- Stands at a corner of a machine's deck and holds up a light top frame; 160 are needed a year.
- Datum: the middle of its foot, on the deck. The deck has a clearance hole for M8 there, reached from below.
- The frame's top lies at 710 mm.
- Two rails, 30 mm square, meet the post at right angles with their axes at 695 mm. Each has an M8 thread in its end.
- The front posts also carry a light curtain of 0.45 kg on M6 screws at 65 and 323 mm. One holds a screen box at 495.5 and 635.5 mm.
- Those heights may shift a little when the machine is set up.
- The top frame and all that hangs on it weigh about 6 kg, shared by four posts. Dry indoor air.

About 15 N a post is no load for any section, so what matters is fixing things to it. A slotted 30 mm profile in 6063-T6 matches the rails and takes M6 slot nuts at any height, which suits a curtain and a screen that get adjusted.

The post is sawn to 710 mm. Its lower end is tapped M8, 25 mm deep, for the screw through the deck. The upper end stays plain.

Each rail has a button screw in its end whose head slides into the post's slot. To tighten it, a key must come through the post from the far side. Two 6 mm holes therefore cross at 695 mm, one along each direction, and pass the 5 mm key. As both run right through, the same post serves all four corners.

The model, in build123d:

```python
"""Upper post."""

from functools import cache
from build123d import *

SIDES = (-1, 1)
X, Y, Z = Vector(1, 0, 0), Vector(0, 1, 0), Vector(0, 0, 1)
CORE = {3: 2.5, 4: 3.3, 5: 4.2, 6: 5, 8: 6.8, 10: 8.5}
BASE_P, UPPER_P, COLUMN_P = 50, 30, 80
SLOT = {
    BASE_P: [(5.1, 0), (5.1, 4.5), (10.25, 4.5), (10.25, 8.2), (5.3, 13)],
    UPPER_P: [(4.1, 0), (4.1, 2.1), (8.25, 2.1), (8.25, 5), (4.25, 9)],
    COLUMN_P: [(4.1, 0), (4.1, 4.5), (10, 4.5), (10, 7.6), (4.6, 13)],
}
END_THREAD = {BASE_P: 10, UPPER_P: 8, COLUMN_P: 8}
END_DEPTH = 25
KEY_HOLE = {BASE_P: 7, UPPER_P: 6}  # lets a key reach an end screw
COLUMN_GRID = 40
TABLE_Z = 900
TOP_Z = 1610
UPPER_Z = TOP_Z - UPPER_P / 2
UPPER_POST_L = TOP_Z - TABLE_Z
CUT = Mode.SUBTRACT
UP = (Align.CENTER, Align.CENTER, Align.MIN)


def at(x=0, y=0, z=0, up=Z, along=None):
    """A place whose z points up and whose x points along."""
    return Plane((x, y, z), x_dir=along or (Y if abs(up.X) > 0.9 else X), z_dir=up).location


def on(z, points, up=Z):
    return [at(x, y, z, up) for x, y in points]


def barrel(d, z0, z1, places=(Location(),), mode=Mode.ADD):
    with Locations(*[p * Pos(Z=z0) for p in places]):
        Cylinder(d / 2, z1 - z0, align=UP, mode=mode)


def drilled(places, d, depth):
    barrel(d, -depth, 0, places, CUT)


@cache
def profile_section(size):
    half = [(across, size / 2 - depth) for across, depth in SLOT[size]]
    offsets = [s * COLUMN_GRID / 2 for s in SIDES] if size == COLUMN_P else [0]
    with BuildSketch() as section:
        RectangleRounded(size, size, 2 if size == UPPER_P else 3)
        with PolarLocations(0, 4):
            with Locations(*[(x, 0) for x in offsets]):
                Polygon(*[(-x, y) for x, y in half], *half[::-1], align=None, mode=CUT)
            if size == BASE_P:  # hollows
                Polygon((7.5, 4.6), (15.7, 12.8), (22.5, 12.8), (22.5, 22.5), (12.8, 22.5), (12.8, 15.7), (4.6, 7.5), align=None, mode=CUT)
            if size == COLUMN_P:
                Polygon((0, -1), (13.5, 13), (13.5, 24.5), (7.5, 30.5), (7.5, 37.5), (-7.5, 37.5), (-7.5, 30.5), (-13.5, 24.5), (-13.5, 13), align=None, mode=CUT)
                with Locations((35, 35)):
                    Rectangle(5, 5, mode=CUT)
        if size == COLUMN_P:
            with PolarLocations(COLUMN_GRID / 2, 4):
                Rectangle(2.5, COLUMN_GRID)
        with Locations(*[(x, y) for x in offsets for y in offsets]):
            Circle(CORE[END_THREAD[size]] / 2, mode=CUT)
    return section.sketch


size = UPPER_P
length = UPPER_POST_L
low = END_DEPTH
high = 0
keys = [(UPPER_Z - TABLE_Z, way) for way in (X, Y)]

cores = [(s * COLUMN_GRID / 2,) * 2 for s in SIDES] if size == COLUMN_P else [(0, 0)]
with BuildPart() as bar:
    extrude(profile_section(size), length)
    for depth, z, way in ((low, 0, -Z), (high, length, Z)):
        if depth:
            drilled(on(z, cores, way), END_THREAD[size], depth)
    for z, way in keys:
        barrel(KEY_HOLE[size], -size / 2, size / 2, [at(z=z, up=way)], CUT)

result = bar.part
```
